A magnetic head that flies over a disk must follow its surface, so this part holds it on an aluminium plate while letting it move 1.4 mm toward the disk, or 2.2 mm at most, and pitch and roll by a degree. The head measures 20.6 x 15.2 mm and has an ear on each short side, 0.7 mm from the middle toward the trailing edge, 2.4 mm long and 7.6 mm wide, 0.2 mm proud of the plate's face; midway between the ears a plunger pushes its back, and the part has to pull it home when that push ends. On the line through both ears the plate has M2 threads 19.3 mm from the plunger's axis, round a 28 mm pocket. Neighbouring heads' plungers are 47 mm or more away. Magnetic material would disturb the signals; 10,400 are used a year.

Two tilts and one stroke come from a single flat spring. An outer frame is screwed down at two 2.2 mm holes. Two bridges, 2.1 mm wide, link it to an inner frame, and two necks, 1.2 mm wide, link that to tabs for the head's ears. The head rolls about the line of the bridges and pitches about the line of the necks, which cross at the plunger's axis. Both frames bend to allow the stroke, and pull the head back afterwards.

The outline is a diamond of about 46 x 50 mm over its rounded corners, which gives the frames long arms and lets neighbours nest in slanting rows. Frame arms are about 2 mm wide.

Phosphor bronze strip of 0.3 mm is springy and not magnetic. At 10,400 a year a progressive die pays, and each piece is pierced, slotted and blanked in one run. The slots are 0.7 mm wide, over twice the strip's thickness, so that their punches last.

CAD program (CadQuery, mm):

```python
"""Gimbal. An outer frame, two bridges, an inner frame, and two tabs on necks for the head's ears."""

import math

import cadquery as cq

GIMBAL_T, GIMBAL_SCREW, GIMBAL_HOLE, GIMBAL_SLOT = 0.3, 19.3, 2.2, 0.7
GIMBAL_OUTLINE = [(23, -3, 2), (23, 3, 2), (0, 26, 3), (-23, 3, 2), (-23, -3, 2), (0, -26, 3)]
GIMBAL_WINDOW = [(13.6, 0.6, 0.2), (13.6, 5.7, 0.5), (0, 19.3, 0.5)]  # a quarter of it
GIMBAL_TAB = [(12.8, 0.6, 0.2), (12.8, 3.6, 0.3), (10.8, 3.6, 0.3)]  # half of one
GIMBAL_CUT = [(1.4, 21.2), (15.4, 7.2), (15.4, -7.2), (1.4, -21.2)]


def rounded(corners):
    """A sketch from corners (x, y, radius)."""
    points = [c[:2] for c in corners]
    sketch = cq.Sketch().polygon(points + points[:1])
    for x, y, radius in corners:
        sketch = sketch.vertices(cq.selectors.NearestToPointSelector((x, y, 0))).fillet(radius).reset()
    return sketch


def slot_between(a, b, width):
    dx, dy = b[0] - a[0], b[1] - a[1]
    return (
        cq.Workplane("XY")
        .center((a[0] + b[0]) / 2, (a[1] + b[1]) / 2)
        .slot2D(math.hypot(dx, dy) + width, width, math.degrees(math.atan2(dy, dx)))
        .extrude(GIMBAL_T)
    )


def gimbal_window():
    right = [*((x, -y, r) for x, y, r in GIMBAL_WINDOW[1::-1] + GIMBAL_TAB), *GIMBAL_TAB[::-1], *GIMBAL_WINDOW]
    return right + [(-x, -y, r) for x, y, r in right]


window = cq.Workplane("XY").placeSketch(rounded(gimbal_window())).extrude(GIMBAL_T)
part = cq.Workplane("XY").placeSketch(rounded(GIMBAL_OUTLINE)).extrude(GIMBAL_T).cut(window)
for way in (-1, 1):
    cut = [(way * x, y) for x, y in GIMBAL_CUT]
    for a, b in zip(cut, cut[1:]):
        part = part.cut(slot_between(a, b, GIMBAL_SLOT))

screws = (
    cq.Workplane("XY")
    .pushPoints([(-GIMBAL_SCREW, 0), (GIMBAL_SCREW, 0)])
    .circle(GIMBAL_HOLE / 2)
    .extrude(GIMBAL_T)
)

result = part.cut(screws)
```
